Beneath a travelling carriage, a sheet guard covers the mains compartment. I need the piece that closes the compartment's left end and holds the guard up there; 40 a year.

x counts from the machine's left side, y from its front edge, z from the floor plate's top.

- Floor plate: M4 screws come up at x = 316, y = 297 and 350. It is earthed, and painted except under their heads.
- Guard: underside at z = 62, M4 screws down at the same two places. It weighs about 0.7 kg, and a hand may lean on it in service.
- A rubber dam, 12 mm high, lies on the floor from x = 296 to 304; beyond it is the wet side.
- Cables pass at z = 32: seven of up to 4 mm at y = 308, one of 4 mm at y = 345.
- Room in y: 283 to 377.

Water may splash its left face.

A channel suits both jobs: the web is there to shut the end, and the two flanges take the floor's and the guard's screws. I fold it from 1.5 mm 304, since one face may get wet and stainless needs no coat, so the screws also bond it to earth through bare metal.

The web stands at x = 306, 2 mm behind the dam, so water held by the dam doesn't touch it. It is 92 mm wide and 62 high, and runs from y = 284 to 376, which leaves 1 mm at either end. A web of 79 mm, from y = 287 to 366, would take the same screws and grommets, but it leaves 4 mm open in front and 11 mm at the rear, where a splash gets past it into the mains compartment. The flanges are 18 mm wide and point to the dry side, with the screws 10 mm from the web. Clinch nuts, hardened for stainless sheet, sit inside both flanges, because nobody can hold a loose nut there once the guard is on.

Two 20 mm holes take rubber grommets with a 15 mm bore. Seven 4 mm cables, six round one, need 12 mm, so the bundle passes and its insulation never meets the cut edge.

CAD program (CadQuery, mm):

```python
"""Guard end."""

import cadquery as cq

CLINCH = {2.5: (4.2, 6.3, 1.5), 3: (4.2, 6.3, 1.5), 4: (5.4, 7.9, 2), 5: (6.4, 8.7, 2)}  # shank, body, height
SHEET = 1.5
ROOM_Y = (283, 377)  # the web shuts it but for END_GAP at either end
END_GAP = 1
SPLIT_X = 295  # 1 mm to the left of the dam
FLANGE = 20  # this piece's flanges are 2 mm narrower
DAM_X = (SPLIT_X + 1, SPLIT_X + 9)
GUARD_Z = 62
GUARD_END_X = DAM_X[1] + 2
GUARD_END_SCREWS = [(GUARD_END_X + 10, y) for y in (297, 350)]
GROMMETS = [(308, 32), (345, 32)]
GROMMET_HOLE = 20  # hole in the panel


def slab(xs, ys, zs):
    """A block between two x, two y and two z."""
    return cq.Workplane("XY", origin=(min(xs), min(ys), min(zs))).box(
        abs(xs[1] - xs[0]), abs(ys[1] - ys[0]), abs(zs[1] - zs[0]), centered=False
    )


x, ys = GUARD_END_X, (ROOM_Y[0] + END_GAP, ROOM_Y[1] - END_GAP)

# bends of one thickness' inside radius
outside = slab((x, x + FLANGE - 2), ys, (0, GUARD_Z)).edges("|Y and <X").fillet(2 * SHEET)
inside = slab((x + SHEET, x + FLANGE - 2), ys, (SHEET, GUARD_Z - SHEET)).edges("|Y and <X").fillet(SHEET)

screws = cq.Workplane("XY").pushPoints(GUARD_END_SCREWS).circle(CLINCH[4][0] / 2).extrude(GUARD_Z)
grommets = cq.Workplane("YZ", origin=(x, 0, 0)).pushPoints(GROMMETS).circle(GROMMET_HOLE / 2).extrude(SHEET)

result = outside.cut(inside).cut(screws).cut(grommets)
```
